- Guard under a robot arm's nose: keeps fingers off a spinning nut and grease off the work.
- Datum: tool shaft axis, x toward the elbow, depth below the arm's flat underside.
- Arm: M3 threads at (0, ±32) and (80, ±19).
- Nut's tail: 35 mm across, down to depth 20, turning at up to 2,000°/s.
- On it a urethane buffer ring, 31 mm across, down to depth 35. A 31 mm collar on the shaft strikes this ring from below and presses it up by 6 mm.
- The collar must never hit the guard.
- No load but knocks and its own screws. Visible from the front.
- Fire class V0. 800 a year, for several years.

A thin, stepped shell that is seen and repeated for years suits moulding in PC-ABS V0. Walls are 2.5 mm, and the tiers have 3° of draft.

A round boss encloses the nut. It is 45 to 49 mm wide inside, at least 5.4 mm clear of the spinning tail, and ends at depth 32. The buffer thus stands 3 mm out, and the collar meets it first. Pressed fully, the collar rises 3 mm into the guard, so for the collar alone a hole of 32.5 mm would do: 0.75 mm clear all round.

The ring itself would not clear such a hole. Urethane keeps its volume: pressed from 15 to 12 mm, the ring still fills the hole and can swell to 31 × √(15/12) = 34.7 mm, and at full press to 31 × √(15/9) = 40 mm. It would wedge in the hole and could crack the guard. The hole is therefore 41 mm, 0.5 mm clear all round of the ring at its widest. The boss is 45 mm wide inside at its floor, which leaves a 2 mm ledge round the hole to catch the grease that the turning nut throws off. The hole is wider than the tail, though, so a drop that runs down the tail at rest can still reach the work; the tail is wiped clean after each greasing. The gap round the resting ring is 5 mm, which still keeps fingertips off the tail, 12 mm further up.

From the boss the shell steps up in tiers of 12 and 6 mm to a tail that reaches the rear screws, with a sloping keel between.

The screw heads sit in pockets on a 2.5 mm floor, so short screws do. The pocket walls are only 1.5 mm thick, to limit sink marks. The front pair lies at the shell's edge and gets small round ears. The hollow's inside corners have radii of 1 to 1.2 mm, or in the boss a 1 mm chamfer, since sharp ones would start cracks. For the same reason the outside has chamfers of 0.5 to 1 mm at the steps between tiers, keel and boss, round the floors of the screw pockets, where the screw heads clear them, and at the roots of the ears.

CAD program (FreeCAD, mm):

```python
"""Nut cover."""

import math

import FreeCAD as App
import Part
from FreeCAD import Vector

CLEAR = {2.5: 2.9, 3: 3.4, 4: 4.5, 5: 5.5, 6: 6.6, 8: 9}
NUT_COVER_WALL, NUT_COVER_DRAFT = 2.5, 3
NUT_COVER_TIERS = [(33, 93, 6), (30.5, 90.5, 12)]  # radius, tail, depth
NUT_COVER_KEEL, NUT_COVER_BOSS, NUT_COVER_HOLE = (24.5, 55, 80, 20), (25.5, 32), 41  # keel: radius, ramp from, to, depth; the hole clears the buffer, which swells to 40 when pressed
NUT_COVER_SCREWS = [(0, -32), (80, -19), (80, 19), (0, 32)]
NUT_COVER_POCKET = 3.5
NUT_COVER_EAR = 4.5
NUT_COVER_CORNER, NUT_COVER_POST = 1.2, (1.5, 1)  # inside corners; the wall round a screw's pocket and its root radius
NUT_COVER_ROOT = 0.5  # chamfers outside, at the steps and in the screws' pockets

UP = Vector(0, 0, 1)


def turned(*outline):
    """A solid of revolution about z from (diameter, z) points."""
    points = [Vector(d / 2, 0, z) for d, z in outline]
    return Part.Face(Part.makePolygon(points + points[:1])).revolve(Vector(), UP, 360)


def teardrop(radius, tail, corner, z):
    x, y = tail - corner, radius - corner
    return Part.Wire([
        Part.makeCircle(radius, Vector(0, 0, z), UP, 90, 270),
        Part.makeLine(Vector(0, -radius, z), Vector(x, -radius, z)),
        Part.makeCircle(corner, Vector(x, -y, z), UP, 270, 360),
        Part.makeLine(Vector(tail, -y, z), Vector(tail, y, z)),
        Part.makeCircle(corner, Vector(x, y, z), UP, 0, 90),
        Part.makeLine(Vector(x, radius, z), Vector(0, radius, z)),
    ])


def tapered(radius, tail, corner, top, bottom, taper=NUT_COVER_DRAFT):
    """A solid teardrop that narrows from top down to bottom."""
    inset = (top - bottom) * math.tan(math.radians(taper))
    return Part.makeLoft([
        teardrop(radius, tail, corner, top),
        teardrop(radius - inset, tail - inset, corner - inset, bottom),
    ], True, True)


def ear_root():
    """A chamfer round the root of the ear at +y, beside it and under it."""
    width, height = NUT_COVER_EAR + 1.4, NUT_COVER_WALL + 1.2
    draft = math.radians(NUT_COVER_DRAFT)
    sections = []
    for inset in (0, 2):
        y = NUT_COVER_SCREWS[-1][1] + inset
        side = width - inset / math.cos(draft)
        top = side - height * math.tan(draft)
        bottom = side - (2 * height - inset) * math.tan(draft)
        z = inset - height
        sections.append(Part.makePolygon([
            Vector(-top, y, 0), Vector(top, y, 0), Vector(bottom, y, z), Vector(-bottom, y, z), Vector(-top, y, 0),
        ]))
    return Part.makeLoft(sections, True, True)


def nut_cover_skin(wall):
    """The nut cover's outside, or with wall the room in it; it hangs below z = 0."""
    start = 1 if wall else 0
    radius, ramp, tail, depth = NUT_COVER_KEEL
    second = NUT_COVER_TIERS[1][2]

    keel = tapered(radius + 1 - wall, tail + 10 - wall, 5, -1, wall - depth)
    if not wall:  # chamfer under the second tier
        keel = keel.fuse(tapered(radius + 3 * NUT_COVER_ROOT, tail + 10, 5, NUT_COVER_ROOT - second, -2 * NUT_COVER_ROOT - second, 45))
    # the keel ends in a ramp
    slope, foot = (depth - second) / (tail - ramp), wall * 1.05 - depth
    low = foot - 20 * slope
    side = [(-50, 0), (tail + 2, 0), (tail + 2, foot + slope * (tail + 2 - ramp)), (ramp - 20, low), (-50, low), (-50, 0)]
    keel = keel.common(Part.Face(Part.makePolygon([Vector(x, -50, z) for x, z in side])).extrude(Vector(0, 100, 0)))
    if wall:  # along the bottom and the ramp, not across them
        keel = keel.makeFillet(NUT_COVER_CORNER, [e for e in keel.Edges if e.CenterOfMass.z < -second and e.BoundBox.XLength > 1])

    parts = [keel]
    for r, end, deep in NUT_COVER_TIERS:
        tier = tapered(r - wall, end - wall, 8 - wall - (NUT_COVER_TIERS[0][0] - r), start, wall - deep)
        if wall:
            tier = tier.makeFillet(NUT_COVER_CORNER, [e for e in tier.Edges if e.CenterOfMass.z < wall - deep + 0.01])
        parts.append(tier)
    d, deep = 2 * (NUT_COVER_BOSS[0] - wall), NUT_COVER_BOSS[1] - wall
    step, base = wall - second, wall - depth  # the boss is chamfered where it leaves the second tier and the keel
    parts.append(turned((0, step + 0.5), (d + 5, step + 0.5), (d + 3, step - 0.5), (d + 2.5, base + 0.25), (d, base - 1), (d - 1, 1 - deep), (d - 3, -deep), (0, -deep)))
    if not wall:  # chamfers under the first tier and round the ears' roots
        first = NUT_COVER_TIERS[0][2]
        parts.append(tapered(r + 1.5 * NUT_COVER_ROOT, end + 1.5 * NUT_COVER_ROOT, 6, NUT_COVER_ROOT - first, -2 * NUT_COVER_ROOT - first, 45))
        for turn in (0, 180):
            parts.append(ear_root().rotated(Vector(), UP, turn))
        for x, y in NUT_COVER_SCREWS:
            if not x:
                ear = turned((0, 0), (2 * NUT_COVER_EAR + 0.3, 0), (2 * NUT_COVER_EAR, -NUT_COVER_WALL), (0, -NUT_COVER_WALL))
                parts.append(ear.translated(Vector(x, y, 0)))
    skin = parts[0].multiFuse(parts[1:]).removeSplitter()

    r, floor = (NUT_COVER_POCKET + NUT_COVER_POST[0], 2) if wall else (NUT_COVER_POCKET, -NUT_COVER_WALL)
    shoulder = floor - NUT_COVER_ROOT
    post = turned((0, floor), (2 * (r - NUT_COVER_ROOT), floor), (2 * r, shoulder), (2 * r + 0.8, -depth - 1), (0, -depth - 1))
    for x, y in NUT_COVER_SCREWS:
        skin = skin.cut(post.translated(Vector(x, y, 0)))
        if wall:
            def on_post(p):
                return abs(math.hypot(p.x - x, p.y - y) - r - 0.4 * (shoulder - p.z) / (shoulder + depth + 1)) < 0.01

            # the post's root, without the straight seam of its cone
            root = [e for e in skin.Edges if e.CenterOfMass.z < 0 and not isinstance(e.Curve, Part.Line) and all(on_post(p) for p in e.discretize(5))]
            skin = skin.makeFillet(NUT_COVER_POST[1], root)
    return skin


def nut_cover_holes():
    holes = [turned((0, 5 - NUT_COVER_BOSS[1]), (NUT_COVER_HOLE - 0.2, 5 - NUT_COVER_BOSS[1]), (NUT_COVER_HOLE + 0.4, -1 - NUT_COVER_BOSS[1]), (0, -1 - NUT_COVER_BOSS[1]))]
    screw = turned((0, 1), (CLEAR[3], 1), (CLEAR[3] + 0.2, -NUT_COVER_WALL - 1), (0, -NUT_COVER_WALL - 1))
    for x, y in NUT_COVER_SCREWS:
        holes.append(screw.translated(Vector(x, y, 0)))
    return holes


cover = nut_cover_skin(0).cut(nut_cover_skin(NUT_COVER_WALL))
for hole in nut_cover_holes():
    cover = cover.cut(hole)

result = cover.removeSplitter()
Part.show(result)
```
